- Soft face of a gripper finger that picks apples of 60 to 80 mm and 0.2 kg without bruising them.
- It lies on a flat aluminium face about 39.5 mm long and 16 mm wide, with rounded ends.
- The finger presses with 5 N in use and up to 16 N if its drive stalls.
- It must hold the apple by friction, with one pad on each side.
- It touches food, wet leaves and sunlight, and wears out, so users must be able to replace it.
- Two per gripper: 20 a year, and spares.

Friction first: two pads at 5 N hold 2 x 5 x 0.5 = 5 N with a modest coefficient of 0.5. The apple weighs 2 N, which leaves some grip for twisting it off.

Silicone stands sun and water, comes in food grades, and is soft. The sheet must be a soft grade of 20 Shore A, with a modulus of about 0.73 MPa; being glued down makes so thin a layer some 2.1 times as stiff. A 60 mm apple, which has the smallest patch, then sinks in by about 0.32 mm at 5 N and touches a patch about 8.8 mm across, or 61 mm2. The mean squash there is 5.3% of the thickness, and 0.73 x 2.1 x 0.053 x 61 = 5.0 N agrees with the load. That makes some 82 kPa; a common sheet of 60 Shore A would nearly double it. A stall at 16 N makes some 170 kPa, and more in the middle of the patch, which may bruise a ripe apple. The pad alone does not prevent that, so the drive's torque must be limited in its settings to what gives 5 N. A thickness of 3 mm leaves ample depth, since even at 16 N the apple sinks in by only about 0.5 mm.

The pad is 38 x 16 mm, as wide as the finger and just short of the rounded ends, so that all of it is backed. Corners of 3 mm radius are harder to peel up than sharp ones.

Laser-cutting from sheet needs no mould or die at this number. The pad is glued on with silicone adhesive, since common glues hardly hold on silicone, and can be scraped off and replaced.

CAD program (CadQuery, mm):

```python
"""Finger pad."""

import cadquery as cq

PAD = (38, 16, 3)


result = (
    cq.Workplane("XY")
    .box(*PAD, centered=(True, True, False))
    .edges("|Z")
    .fillet(3)
)
```
